A diesel tank sits on top of the engine of a small crawler, under a sloping hood. You design its outer body, with the roof, the front and rear walls and the mounting. Another piece will close the bottom and the two remaining sides, and is welded in. Together they should hold about 8 litres.

The engine's flat bracket has four M6 tapped holes, 268 mm apart front to back and 265 mm across; the middle of this pattern is the datum. The radiator stands 155 mm behind it, and an oil tank's wall 188 mm ahead. The hood leaves 145 mm above the bracket at the front and more toward the rear. A weld-on filler neck, 36 mm inside and 42 mm outside, goes on the roof, with 24 mm of cap above.

The engine shakes it all day. 500 a year.

Roof, walls and feet can be one strip of sheet with four folds, so the only seams, besides the filler neck's, are those of the piece that closes it. I use DC01, 2 mm thick, laser-cut and folded with a 2 mm inside radius. It folds and welds well, and is painted after welding.

The body is 240 mm front to back, 305 mm across and 132 mm high, which leaves 13 mm under the lowest part of the hood. Outside it measures 9.7 litres, enough for 8 inside once the closing piece is set in.

The feet are turned outward, 26 mm beyond each wall, and make 292 mm in all. That leaves 9 mm to the radiator. Their four 6.6 mm holes lie outside the walls, so a spanner reaches the bolts from above.

The 36 mm filler hole is 75 mm behind the middle, where the hood is higher and the cap has room.

The model, in build123d:

```python
"""Fuel tank shell. Top, two sides and the feet of a tank."""

import math
from build123d import *

def polar(centre, radius, angle):
    return centre[0] + radius * math.cos(math.radians(angle)), centre[1] + radius * math.sin(math.radians(angle))


def heading(a, b):
    return math.degrees(math.atan2(b[1] - a[1], b[0] - a[0]))


SIDES = (-1, 1)
CLEAR = {3: 3.4, 4: 4.5, 5: 5.5, 6: 6.6, 8: 9, 10: 11, 12: 13.5}  # clearance holes
FUEL_TANK = (240, 305, 132)
TANK_T = 2


def outline(points, plane=Plane.XY):
    """A polygon; a third number at a corner is its radius."""
    points = points if sum(a[0] * b[1] - a[1] * b[0] for a, b in zip(points, [*points[1:], points[0]])) > 0 else points[::-1]
    with BuildSketch(plane) as sketch:
        Polygon(*[p[:2] for p in points], align=None)
        for p in points:
            if len(p) > 2 and p[2]:
                fillet(sketch.vertices().sort_by_distance((*p[:2], 0))[0], p[2])
    return sketch.sketch


def folded(points, t, radius, plane=Plane.XY):
    """The section of a folded sheet: points are one face, and the metal lies to their left."""
    ways = [heading(a, b) for a, b in zip(points, points[1:])]
    turns = [0] + [(b - a + 180) % 360 - 180 for a, b in zip(ways, ways[1:])] + [0]
    near = [(*p, bool(turn) * (radius + t * (turn > 0))) for p, turn in zip(points, turns)]
    far = [(*polar(p, t / math.cos(math.radians(turn / 2)), way + 90 + turn / 2), bool(turn) * (radius + t * (turn < 0))) for p, turn, way in zip(points, turns, [ways[0], *ways])]
    return outline(near + far[::-1], plane)


def drill(places, d, depth=None):
    """Holes down from these places, in the piece being built."""
    with Locations(*places):
        Cylinder(d / 2, depth or 2000, align=(Align.CENTER, Align.CENTER, Align.MAX if depth else Align.CENTER), mode=Mode.SUBTRACT)


def tank_bolts(size):
    return [(s * (size[0] / 2 + 14), y * (size[1] / 2 - 20)) for s in SIDES for y in SIDES]


tank_neck = lambda size: (-size[0] / 2 + 45, 0)
size = FUEL_TANK

w, long, h = size
with BuildPart() as shell:
    extrude(folded([(w / 2 + 26, TANK_T), (w / 2, TANK_T), (w / 2, h), (-w / 2, h), (-w / 2, TANK_T), (-w / 2 - 26, TANK_T)], TANK_T, TANK_T, Plane.XZ), amount=long / 2, both=True)
    drill(tank_bolts(size), CLEAR[6] if size == FUEL_TANK else CLEAR[5])
    drill([tank_neck(size)], 36)

result = shell.part
```
